This part takes the torque of three planets out of a 36 mm gearmotor to a pulley: 4.9 N m at peak, either way, with up to 2 kg hanging on it; 20,000 are needed a year. Measured rearward from the mounting face, two 8 × 16 × 5 bearings stand at −2 to 3 and 4 to 9 mm, with a loose 1 mm ring between their inner rings, which are 10.6 mm outside; a 0.2 mm shim and a standard 8 mm circlip (groove 7.6 × 0.9) close the front. The pulley needs a flat 15 mm long and 7 mm across at the shaft's end, at −22 mm, while at the rear three pressed pins of 3.012 mm on a 16 mm circle carry planets whose front faces lie at 13.2 mm, inside ring teeth of 22.6 mm tip diameter.

The torque has to get from three pins to an 8 mm shaft within about 4 mm of length. A pressed joint there would crowd the pin holes, so shaft and carrier are one piece, headed from 42CrMo4 so that the 22 mm disc isn't cut from bar.

The disc is 3.5 mm thick and clears the ring's teeth by 0.3 mm all round. Pins 0.012 mm oversize stretch the 3 mm holes: with 1.5 mm of wall outside, about 206,000 × 0.004 × 0.625 = 515 MPa. The piece is therefore hardened, and the holes are honed afterwards.

A 10.4 mm hub touches only the bearing's inner ring. Before it, a 7.7 mm relief lets the grinding wheel run out. The free end is 7.98 mm, so both bearings slide over it and grip only where the 8 mm diameter begins. Torsion at the flat is 0.9 × 4,900 / 3.99³ = 69 MPa.

CAD program (CadQuery, mm):

```python
"""Output shaft. One piece with the last stage's planet carrier"""

import cadquery as cq

EDGE = 0.3  # chamfer of the free end and of the disc's rear rim
PILOT_H = 2
SHAFT_D, SHAFT_END_D, SHAFT_OUT = 8, 7.98, 22
FLAT_L, FLAT_ACROSS, FLAT_RUN_OUT, FLAT_ANGLE = 15, 7, 1, 168
BEARING_W = 5
DISTANCE_T = 1  # a ring between the inner rings: wider than the housing's 0.9 shoulder between the outer rings, so that the balls are never pinched
FRONT_BEARING_AT = -PILOT_H
SHOULDER_AT = FRONT_BEARING_AT + BEARING_W
REAR_BEARING_AT = SHOULDER_AT + DISTANCE_T
HUB_AT = REAR_BEARING_AT + BEARING_W
SHIM_T = 0.2
GROOVE_D, GROOVE_W = 7.6, 0.9  # DIN 471
SHIM_AT = FRONT_BEARING_AT - SHIM_T
RELIEF_D = 7.7  # the grinding wheel's run-out before the hub, as wide as the circlip's groove
MODULE = 0.5
PLANET_TEETH = 14
RING_TEETH = 46
PLANETS = 3
PIN_CIRCLE = MODULE * (RING_TEETH - PLANET_TEETH)
PIN_HOLE_D = 3
OUTPUT_PIN_L = 9.7
OUTPUT_PLANET_W = 6
END_PLAY = 0.2  # at each face of a planet
CARRIER_D = 22
OUTPUT_CARRIER_T = OUTPUT_PIN_L - OUTPUT_PLANET_W - END_PLAY
HUB_D, HUB_H = 10.4, 0.5
OUTPUT_CARRIER_AT = HUB_AT + HUB_H
SMALL_EDGE = 0.2


def half_section(*corners):
    """A sketch to revolve about z, from (diameter, z) corners."""
    return cq.Workplane("XZ").polyline([(d / 2, z) for d, z in corners]).close()


end, relief = OUTPUT_CARRIER_AT + OUTPUT_CARRIER_T, HUB_AT - GROOVE_W
shaft = half_section(
    (0, -SHAFT_OUT), (SHAFT_END_D - 2 * EDGE, -SHAFT_OUT), (SHAFT_END_D, -SHAFT_OUT + EDGE),
    (SHAFT_END_D, SHIM_AT - GROOVE_W), (GROOVE_D, SHIM_AT - GROOVE_W), (GROOVE_D, SHIM_AT),
    (SHAFT_D, SHIM_AT), (SHAFT_D, relief), (RELIEF_D, relief), (RELIEF_D, HUB_AT),
    (HUB_D, HUB_AT), (HUB_D + 2 * HUB_H, OUTPUT_CARRIER_AT), (CARRIER_D, OUTPUT_CARRIER_AT),
    (CARRIER_D, end - EDGE), (CARRIER_D - 2 * EDGE, end), (0, end),
).revolve(360, (0, 0, 0), (0, 1, 0))

# the flat and its run-out
flat = (
    cq.Workplane("XY", origin=(FLAT_ACROSS - SHAFT_END_D / 2, 0, FLAT_RUN_OUT - FLAT_L - SHAFT_OUT))
    .box(SHAFT_D, 2 * SHAFT_D, 2 * FLAT_L, centered=(False, True, False))
    .edges("|Y")
    .fillet(FLAT_RUN_OUT)
)

result = (
    shaft.cut(flat)
    .copyWorkplane(cq.Workplane("XY", origin=(0, 0, end)))
    .polarArray(PIN_CIRCLE / 2, -FLAT_ANGLE, 360, PLANETS)
    .cskHole(PIN_HOLE_D, PIN_HOLE_D + 2 * SMALL_EDGE, 90)
)
```
